A robot vacuum cleaner's brush roll needs flexible blades that wipe the floor and throw dirt into the suction chamber. The ABS core is 17 mm across and 201 long. Each blade has a groove in it, 2.2 mm wide and up to 2.2 deep, that ends 1.4 mm from the core's ends and runs in a vee: 3 mm to one side at the ends, 3 mm to the other at 97 mm from the left end. The floor is 17.5 mm below the axis and the chamber wall 19 mm from it. The lid under the roll, round the opening to the floor, comes within 18.3 mm of the axis. Five fixed ribs, 3 mm wide, stand under the roll at 16, 58, 97, 136 and 178 mm from the left end and come within 11.3 mm of the axis. The roll turns at 1,500 rpm and pulls hair and grit. With two to a roll, we need 200,000 a year.

A blade that slid into its groove could creep out or collect hair at its root. This one is TPE injected onto the core: it fills the groove and bonds there, and a foot 3.4 mm wide bonds to the surface on either side.

From the foot it thins to about 1.4 mm at the tip, so it bends near the floor and not at the bond. The tip runs at 18 mm from the axis. That presses it 0.5 mm into the floor and leaves 1 mm to the chamber wall, but only 0.3 mm to the lid.

The blade follows the groove's vee and widens it to about 8 mm each way at the tip, so it strikes the floor a little at a time, and at most half its length rubs there at once. At each fixed rib it has a notch 4.8 mm wide, down to 10.5 mm from the axis, which clears the rib by 0.9 mm on either side and 0.8 mm in height. The mould's parting follows the vee.

The part in build123d (millimetres):

```python
"""Roll blade. Moulded onto the core, to which it bonds in its groove and by a foot on either side.

z runs to the right along the roll's axis; its zero lies 97 mm from the core's left end.
"""

import math
from build123d import *

ROLL_D = 36
CORE_D = 17
CORE_X = (-97, 104)
GROOVE_Z = 6.3
GROOVE = 2.2
VEE_ROOT = 3
VEE_TIP = 10
LID_RIBS = (-81, -39, 0, 39, 81)


def tan(degrees):
    return math.tan(math.radians(degrees))


def post(at, d, z0, z1, draft=0.5):
    """A round boss or pin, d across at z0."""
    plane, length = Plane((at[0], at[1], z0), z_dir=(0, 0, z1 - z0)), abs(z1 - z0)
    return Solid.make_cone(d / 2, d / 2 - length * tan(draft), length, plane) if draft else Solid.make_cylinder(d / 2, length, plane)


def hole(at, d, z0, z1):
    return post(at, d, z0, z1, 0)


def vee(section, over=0):
    """A row that runs in a vee along the roll; section(lean) gives its outline at the ends (-1) and in the middle (1)."""
    stations = ((CORE_X[0] + 1.5 - over, -1), (0, 1), (CORE_X[1] - 1.5 + over, -1))
    return Solid.make_loft([Wire.make_polygon([(x, y, z) for x, y in section(lean)]) for z, lean in stations], ruled=True)


def row(root, tip):
    """The blade, root wide at its foot and thinning toward tip, a width that lies 0.5 to 3 mm outside the roll, where it is trimmed off; notched at the fixed ribs."""
    r = CORE_D / 2
    side = lambda lean, way: [(GROOVE_Z, lean * VEE_ROOT + way * root / 2), (r + 0.2, lean * VEE_ROOT + way * root / 2), (ROLL_D / 2 + 0.5, lean * VEE_TIP + way * tip / 2)]
    notches = [hole((0, 0), 50, z - 2.4, z + 2.4) - hole((0, 0), 21, z - 3, z + 3) for z in LID_RIBS]
    return (vee(lambda lean: side(lean, -1) + side(lean, 1)[::-1]) & hole((0, 0), ROLL_D, -120, 120)).cut(*notches)


def groove():
    side = lambda lean, way: [(GROOVE_Z, lean * VEE_ROOT + way * GROOVE / 2), (10, lean * VEE_ROOT + way * (GROOVE / 2 + 0.1))]
    return vee(lambda lean: side(lean, -1) + side(lean, 1)[::-1], 0.1)


with BuildPart() as blade:
    add(row(GROOVE + 1.2, 1.2) - hole((0, 0), CORE_D, *CORE_X))
    add(groove() & hole((0, 0), CORE_D, *CORE_X))

result = blade.part
```
